A telescopic shaft in a packing robot slides in and out of a dry plastic guide, at about 1.4 m/s in a fast lift. Dust must be kept out at the top, and the guide's own wear kept in.

- Shaft: 40 mm round, with two opposite keyways. Their floors lie 9 mm from the axis and are 6.1 mm wide; each flank leans outward by 10°.
- Housing: 45 mm bore, with a lip above that narrows to 42 mm.
- Height between that lip and the guide: 3.4 mm.
- The shaft does not turn in the housing.
- No oil or grease, and no scratches on the hard anodised shaft.
- One for each robot, 100 a year, plus spares.

Dust would enter most easily through the keyways, so a plain ring is not enough. The wiper has two tongues that fill them. Felt suits it: it wipes dry, does not scratch the hard coat and holds the dust it catches.

The inner edge follows the shaft's outline with 0.6 mm of overlap everywhere, on the round, on the flanks and on the keyway floors. The felt is therefore always pressed lightly against the metal and can lose some of its edge before a gap opens.

The outside is 45 mm, the size of the bore. The sheet is 4 mm thick for a 3.4 mm space, so lip and guide squeeze its rim by 0.6 mm, and the rim is also stuck to the underside of the lip. Neither reaches the tongues: these stand 12.6 mm in from the lip with nothing above or below them, and only the felt's own stiffness keeps them from bending as the shaft drags on them. So the felt must be a firm grade, and the first wiper is to be watched through fast lifts, up and down, before more are cut. Laser cutting makes the tongued outline with no tool to buy.

The model, in CadQuery:

```python
"""Wiper. Felt, as cut: the shaft and the guide bush squeeze it."""

import math
import cadquery as cq

SHAFT_D = 40
KEYWAY_R = 9
KEYWAY_LEAN = 10
KEYWAY_SLOPE = math.tan(math.radians(KEYWAY_LEAN))
CAP_BORE = 45
WIPER_T = 4
WIPER_LIP = 0.6
KEY_W = 10
KEYWAY_FLOOR = KEY_W - 2 * (SHAFT_D / 2 - KEYWAY_R) * KEYWAY_SLOPE


def vee(floor, width, height):
    """The keyway's section toward +x, from a floor of that width."""
    flank = [(floor, width / 2), (floor + height, width / 2 + height * KEYWAY_SLOPE)]
    return [(x, -y) for x, y in flank] + flank[::-1]


def keyed_circle(r, length, inset=0):
    """A round bar with a keyway at either side. inset moves its floor and flanks into the shaft."""
    across = math.hypot(1, KEYWAY_SLOPE)
    width = KEYWAY_FLOOR + 2 * inset * (across - KEYWAY_SLOPE)
    keyway = cq.Workplane("XY").polyline(vee(KEYWAY_R - inset, width, r)).close().extrude(length)
    return (
        cq.Workplane("XY")
        .circle(r)
        .extrude(length)
        .cut(keyway)
        .cut(keyway.rotate((0, 0, 0), (0, 0, 1), 180))
    )


lip = keyed_circle(SHAFT_D / 2 - WIPER_LIP, WIPER_T, WIPER_LIP)
wiper = cq.Workplane("XY").circle(CAP_BORE / 2).extrude(WIPER_T).cut(lip)

result = wiper
```
